- Needed: 2,000 a year, each good for 500,000 strokes.
- Purpose: turns the push of a compression spring into a pull that opens a robot finger's outer joint.
- Datum: a 2 mm pin on the outer finger bone, 4.5 mm from the joint's axis. The part hangs on it.
- A fixed 2 mm pin crosses the part's line 10.0 mm from the datum with the finger open, and 15.6 mm with it shut.
- The spring starts at that fixed pin and reaches away from the joint. It is 4.6 mm outside, 3.7 mm inside, and 15.8 mm long when open. It pushes 3.9 N open and 5.9 N shut.
- At the joint the part passes through a gap 1.05 mm wide.
- A washer 5 mm across lies in that gap on the joint's axis. With the finger shut, its centre stands 22° off the part's line, seen from the datum.
- A rubber sleeve closes the finger's back, on the side of the part's line away from the washer. With the finger shut, its inner face lies 2.55 mm from that line at 26.8 mm from the datum, and 2.35 mm at 27.8 mm.

The spring has to push against a fixed pin while its far end pulls the finger bone, so a flat bar runs through the coil. It is laser-cut from hard spring-steel strip 0.5 mm thick, which passes the 1.05 mm gap, and is blackened.

An eye of 2.1 mm hangs on the moving pin. A slot 2.2 mm wide rides over the fixed pin, with 7 mm between its end centres for the 5.6 mm stroke. The bar is 3.5 mm wide and so guides the 3.7 mm coil from inside. A head 4.6 mm wide holds the spring's far end. The eye is only 3.2 mm wide, so the coil slips on over it.

Beside the slot two strips of 0.65 mm remain: 5.9 N / 0.65 mm² = 9 MPa. The weakest place is the neck, where a round notch of 2.65 mm radius lets the washer in when the finger shuts. The off-centre pull bends it there, which is why the strip is hard.

The part in CadQuery (millimetres):

```python
"""Drawbar. Its eye hangs on the outer finger bone's pin and its slot rides on the fixed pin; its head draws the spring against that fixed pin."""

import math
import cadquery as cq

RUN = 0.05
PIN_D = 2


def polar(centre, radius, angle):
    return centre[0] + radius * math.cos(math.radians(angle)), centre[1] + radius * math.sin(math.radians(angle))


PROXIMAL_L = 32
PROXIMAL_RISE = 4.5
MIDDLE_PIN = polar((0, 0), PROXIMAL_L, PROXIMAL_RISE)
JOINT_WASHER_D = 5
SPRING_D = 4.6
SPRING_L = 15.8
SPRING_PIN = (21.6, -2.7)
DRAW_ARM = 4.5
DRAW_ANGLE = 266
DRAWBAR_W = 3.5
DRAWBAR_T = 0.5
DRAW_PIN = polar(MIDDLE_PIN, DRAW_ARM, DRAW_ANGLE)
DRAW_SPAN = math.dist(SPRING_PIN, DRAW_PIN)
DRAWBAR_L = DRAW_SPAN + PIN_D / 2 + SPRING_L


def both_sides(corners):
    return [*corners, *[(c[0], -c[1], *c[2:]) for c in corners[::-1]]]


def lobes(circles):
    """Tangents and arcs round circles (x, y, r), anticlockwise; r < 0 is a hollow, r = 0 a corner."""
    normals = [math.degrees(math.atan2(b[1] - a[1], b[0] - a[0]) - math.acos((a[2] - b[2]) / math.dist(a[:2], b[:2]))) for a, b in zip(circles, [*circles[1:], circles[0]])]
    outline = cq.Workplane("XY")
    for k, c in enumerate(circles):
        come, go = normals[k - 1], normals[k]
        start = polar(c, c[2], come)
        outline = outline.lineTo(*start) if k else outline.moveTo(*start)
        if c[2]:
            turn = (go - come) % 360 if c[2] > 0 else -((come - go) % 360)
            outline = outline.threePointArc(polar(c, c[2], come + turn / 2), polar(c, c[2], come + turn))
    return outline.close()


hub = polar((0, 0), DRAW_ARM, 158)  # where the joint's washer lies when the finger is shut
head = both_sides([(-DRAWBAR_L, DRAWBAR_W / 2, 0), (-DRAWBAR_L, SPRING_D / 2, 0), (-DRAWBAR_L - 0.3, SPRING_D / 2, 0), (-DRAWBAR_L - 1, DRAWBAR_W / 2, 0)])  # bevelled to clear the sleeve
result = (
    lobes([(0, 0, 1.6), (*hub, -JOINT_WASHER_D / 2 - 0.15), (-7, DRAWBAR_W / 2, 0), *head, (hub[0], -DRAWBAR_W / 2, 0)])
    .moveTo(0, 0)
    .circle(PIN_D / 2 + RUN)
    .moveTo(-DRAW_SPAN - 3.2, 0)
    .slot2D(7 + PIN_D + 0.2, PIN_D + 0.2)
    .extrude(DRAWBAR_T)
)
```
